Wanted: the finger of a small gripper that picks cups and blocks off a bench. Two of them work as mirror images; ten a year.

Each finger hangs on two links by M3 screws, 37.5 mm apart. In mm from the hand's centre line and forward from the arm's end face, the pivots stand at:

| | Front pivot | Rear pivot |
|---|---|---|
| Shut | (13.9, 96.7) | (46.2, 77.7) |
| Open | (30.9, 89.5) | (58.0, 63.7) |

When shut, the tips should meet on the centre line. When open, they must leave at least 45 mm between them. The bench lies 139.5 mm forward of the end face at the arm's lowest point, and the finger mustn't touch it. The pinch at the tip is at most 2.2 N, or 6.5 N if the servo stalls.

Both ends of the stroke fix where the tip must be. Seen from the front pivot, with x away from the rear one, it lies at (32, -27.5). Shut, that puts it 0.2 mm from the centre line, and the finger's lowest corner at 137.3 mm, 2.2 mm above the bench. Open, it stands 26.6 mm out, so the gap is 53 mm.

The finger is therefore cranked: a straight bar 10 mm wide between the pivots, then a blade that turns forward and narrows to a blunt tip, about 4 mm across. The highest moment is at the front pivot. At stall it is 6.5 N × 42 mm = 273 N mm, which gives 5.6 MPa in a section of 10 × 3 mm with its 3.1 mm hole.

That is little for acrylic, so the finger is laser-cut from 3 mm sheet and its pivots are drilled. The bare tip is hard and smooth, and its grip on a cup is to be tested.

The part in CadQuery (millimetres):

```python
"""Finger."""

import math
import cadquery as cq

SHEET_T = 3
LINK_W = 10
KNUCKLE_L = 37.5
PIVOT_HOLE = 3.1
FINGER_TIP, FINGER_NAIL, FINGER_BACK = (32, -27.5), (29, -30), (10, -19)


def polar(r, angle):
    return (r * math.cos(math.radians(angle)), r * math.sin(math.radians(angle)))


half = LINK_W / 2
link = (
    cq.Workplane("XY")
    .center(-KNUCKLE_L / 2, 0)
    .slot2D(KNUCKLE_L + LINK_W, LINK_W)
    .extrude(SHEET_T)
)
claw = (
    cq.Workplane("XY")
    .polyline([(-1.5, 0), (-1.5, -half), FINGER_BACK, FINGER_NAIL, FINGER_TIP, polar(half, 45)])
    .close()
    .extrude(SHEET_T)
)
pivots = (
    cq.Workplane("XY")
    .pushPoints([(0, 0), (-KNUCKLE_L, 0)])
    .circle(PIVOT_HOLE / 2)
    .extrude(SHEET_T)
)
finger = link.union(claw).cut(pivots)

result = finger
```
